- Job: free-running nose wheel of a small robot that steers with its rear wheels. This one doesn't swivel, so it is dragged sideways in every turn.
- Bearing: a fixed nylon sleeve, 4.8 mm across.
- Side stops: flat steel washers, 10 mm across, whose faces lie 1.55 mm to the left and 4.55 mm to the right of the robot's centreline.
- Tyre: a standard O-ring, 21 mm inside with a 2 mm cord, its middle on the centreline. Rolling diameter about 26 mm.
- Load: 1.1 N down and about 0.9 N sideways at the tyre.
- Smooth indoor floors, slow running, no lubrication by the user.
- Quantity: 20,000 a year.

Sideways drag is what this wheel has to survive: 0.9 N at a 13 mm radius tries to tip it on its sleeve. A long bore resists that, so I fill the space between the washers. The wheel is 5.8 mm long in 6.1, with 0.3 of end play in all. The bore is 5.0 on the 4.8 sleeve. Acetal against nylon runs dry.

The tyre must be on the centreline, and the space lies mostly to the right of it. So the rim, 2.8 wide, sits at the left end and the hub stands out 3 mm to the right. The hub is 8 mm across, which gives about 1.4 mm of wall and a flat end against the washer.

The tyre's seat is 22.4 mm, a 7 % stretch, and flanges of 23.5 stand 0.55 above it to hold the ring in the scrub. The groove is formed by two slides in the mould.

The model, in CadQuery:

```python
"""Front wheel. Its left face lies on z = 0 and z runs to the robot's right, so the robot's centreline is at z = 1.4."""

from math import radians, tan
import cadquery as cq

LEAD_IN = 0.3
FRONT_SEAT_D, FRONT_FLANGE_D, FRONT_W, FRONT_CORD = 22.4, 23.5, 2.8, 1.95
WHEEL_WEB, WHEEL_RIM, WHEEL_DRAFT = 2, 1.8, 2  # the hollow side
FRONT_HUB_D = 8
WHEEL_HUB_L = 3
FRONT_BORE = 5


def outline(points):
    """A closed polygon on the XZ plane; its points are (radius, z) of something round."""
    return cq.Workplane("XZ").polyline(points).close()


def bore(d, low, high):
    """The section of a bore with a lead-in at each end."""
    return outline([(0, low), (d / 2 + LEAD_IN, low), (d / 2, low + LEAD_IN),
                    (d / 2, high - LEAD_IN), (d / 2 + LEAD_IN, high), (0, high)])


def tyre(seat_d, cord):
    return cq.Workplane("XZ").moveTo((seat_d + cord) / 2, 0).circle(cord / 2).revolve(360, (0, 0, 0), (0, 1, 0))


def wheel_section(seat_d, flange_d, width, hub_d):
    inside, lean = seat_d / 2 - WHEEL_RIM, tan(radians(WHEEL_DRAFT))
    top = width + WHEEL_HUB_L
    return outline([(0, 0), (flange_d / 2, 0), (flange_d / 2, width), (inside + (width - WHEEL_WEB) * lean, width), (inside, WHEEL_WEB),
                    (hub_d / 2, WHEEL_WEB), (hub_d / 2 - (top - WHEEL_WEB) * lean, top), (0, top)])


def make_front_tyre():
    return tyre(FRONT_SEAT_D, FRONT_CORD)


wheel = (
    wheel_section(FRONT_SEAT_D, FRONT_FLANGE_D, FRONT_W, FRONT_HUB_D)
    .revolve(360, (0, 0, 0), (0, 1, 0))
    .edges("%CIRCLE")
    .filter(lambda e: abs(e.Center().z - WHEEL_WEB) < 1e-4)
    .fillet(WHEEL_WEB / 4)
    .cut(make_front_tyre().translate((0, 0, FRONT_W / 2)))
    .cut(bore(FRONT_BORE, 0, FRONT_W + WHEEL_HUB_L).revolve(360, (0, 0, 0), (0, 1, 0)))
)

result = wheel
```
